If a test actuator overruns inwards, its carrier hits two bumpers and then a steel post inside each. This part carries one bumper and its post.

- It stands on the flat front face of a steel bearing block, over an M6 thread.
- The bumper, 40 mm in diameter, must sit with its floor 30 mm from that face.
- The post stands on this part with a ring 15 mm outside and 6.6 mm inside. One M6 screw runs through post and pillar into the block.
- Worst load: 21 kN of pure compression, half of the drive's peak.
- A side plate stands 25 mm from the screw's axis.
- Quantity: 60 a year.

This is a short column, so a plain turned ring does the job: 40 mm in diameter, 30 mm long, with a 6.6 mm hole for the M6 screw.

The diameter matches the bumper, so the whole floor is supported, and it stays 5 mm off the side plate. The highest pressure is under the post's small ring. There the tightened M6 screw, at class 8.8, adds about 10 kN to the 21 kN, and 31 kN on about 142 mm² is 218 MPa. C45 carries that: even normalised, it yields only above 300 MPa. At the block the load has spread over about 1,160 mm², or 27 MPa.

Both ends are turned square, and the two pillars of an actuator are then ground together to the same length within 0.005 mm, because they should share the carrier's push. Their two posts need the same. Pillar and post together give only about 0.01 mm under 21 kN, so each 0.005 mm of difference shifts about 5 kN to the longer side. If pillar and post are both long on one side, that side takes about 31 kN; with the screw's 10 kN, the small ring then sees about 290 MPa, still below yield. The outer edges have 0.5 mm chamfers. Blackening is enough inside the covered frame.

CAD program (CadQuery, mm):

```python
"""Stop pillar."""

import cadquery as cq

METRIC = {3: (0.5, 3.4, 6.5, 3.4, 5.5, 3, 2.5), 4: (0.7, 4.5, 8, 4.4, 7, 4, 3), 5: (0.8, 5.5, 10, 5.5, 8.5, 5, 4),
          6: (1, 6.6, 11, 6.5, 10, 6, 5), 8: (1.25, 9, 15, 8.5, 13, 8, 6), 10: (1.5, 11, 18, 11, 16, 10, 8),
          12: (1.75, 13.5, 20, 13, 18, 12, 10), 16: (2, 17.5, 26, 17, 24, 16, 14), 20: (2.5, 22, 33, 21, 30, 20, 17)}
FRONT_X, FRONT_T = -478, 20
BLOCK_X = 8
SIDE_X = FRONT_X + FRONT_T
STROKE, OVERTRAVEL = 100, 10
TRAVEL = STROKE + OVERTRAVEL
CELL_X = -694
CELL_T = 34
CELL_HUB_L = 22
ROD_END_L = 35
ROD_END_X = CELL_X + CELL_T + CELL_HUB_L
ROD_X = ROD_END_X + ROD_END_L
ROD_L = 298
ROD_PILOT_L = 5
CARRIER_X = ROD_X + ROD_L - ROD_PILOT_L
CARRIER_L = 140
BUMPER_D = 40
BUMPER_L = CARRIER_X - TRAVEL - SIDE_X
PILLAR_L = BLOCK_X - (CARRIER_X + CARRIER_L + TRAVEL) - BUMPER_L

pillar = (
    cq.Workplane("XY")
    .circle(BUMPER_D / 2)
    .extrude(PILLAR_L)
    .edges("%CIRCLE")
    .chamfer(0.5)
    .faces(">Z")
    .workplane(origin=(0, 0, PILLAR_L))
    .hole(METRIC[6][1])
)

result = pillar
```
